Inside a robot's base, a bundle of cables 30 mm thick rises along the turning axis and twists by 165° each way. Its lower end must be held still.

Datum: the axis, at the ceiling of the base; z counts downward and y forward, in mm.
- The bundle passes the ceiling through a Ø44 hole on the axis.
- Two M5 threads in the ceiling, at x ±20, y 37.3.
- A bought P-clip, 15 wide, holds the bundle at z 126. Its flat tab lies at y 17.3, and its M6 screw at x 23, with a nut behind.
- The bundle bows to the rear above the clip; keep that side free.
- Someone may pull the bundle with 80 N, in any direction, during service.
- Dry indoor air. 600 a year.

Ceiling and clip lie at right angles, so one bend in a strip does the job: DC01 sheet, 3.04 mm thick, cut by laser, bent, tumbled and zinc plated. No tool of its own is needed.

The leg hangs 138 mm down, 12 mm past the clip's screw. The foot is 28 mm long and points forward, away from the cable hole and the bow. Its two 5.5 mm holes lie 20 mm from the leg's clip face, which leaves the screw heads clear of the 3.5 mm bend.

The width of 64 mm takes the clip's offset screw, with 9 mm from its centre to the edge. It also carries the pull, which is worst forward and down, √(126² + 37.3²) = 131 mm from the foot's holes: 80 × 131 / (53 × 3.04² / 6) = 128 MPa through the foot's two holes, under the 140 MPa at which soft DC01 may yield.

The part in OpenSCAD (millimetres):

```openscad
/*
Harness bracket.

The piece's origin lies at the ceiling, in the leg's clip face, 17.3 mm forward of the axis; y looks forward and z down.
The places of clip and screws are first given in the robot's frame: from the floor, z up and y to the rear.
*/

$fn = 96;
eps = 1;

SHEET = 3.04;  // 11 gauge
CLEARANCE_5 = 5.5;
CLEARANCE_6 = 6.6;
HEAD_6 = 10;  // ISO 4762: diameter

// rubber-lined P-clips
HARNESS_CLIP_D = 30;
CLIP_WALL = 2.3;

// How far the clip's middle lies beside its screw
clip_aside = ceil(HARNESS_CLIP_D / 2 + CLIP_WALL + HEAD_6 / 2);

BASE_TOP = 226;
BASE_DECK = 20;
BASE_CLIP_Z = 80;
BRACKET_SIZE = [64, 28, 138];  // width, foot and leg
BRACKET_BEND = 3.5;
BRACKET_HOLES = [[-20, 20], [20, 20]];


function arc(centre, r, from, to, steps = $fn / 4) =
    [for (i = [0:steps])
        let (a = from + (to - from) * i / steps)
        centre + r * [cos(a), sin(a)]];


// A strip of that thickness and inside radius, with its foot along y and its leg along z.
module bent_strip(foot, leg, t, inside, width) {
    outside = inside + t;
    centre = [outside, outside];
    rotate([90, 0, 90])
        linear_extrude(width, center = true)
            polygon(concat(
                [[foot, 0], [foot, t]],
                arc(centre, inside, 270, 180),
                [[t, leg], [0, leg]],
                arc(centre, outside, 180, 270)
            ));
}


// A clearance hole through the sheet, along z.
module clear(d) {
    translate([0, 0, -eps])
        cylinder(d = d, h = SHEET + 2 * eps);
}


difference() {
    bent_strip(BRACKET_SIZE[1], BRACKET_SIZE[2], SHEET, BRACKET_BEND, BRACKET_SIZE[0]);

    // bracket screws, through the foot
    for (p = BRACKET_HOLES)
        translate([p[0], p[1], 0])
            clear(CLEARANCE_5);

    // clip screw, through the leg
    translate([clip_aside, 0, BASE_TOP - BASE_DECK - BASE_CLIP_Z])
        rotate([-90, 0, 0])
            clear(CLEARANCE_6);
}
```
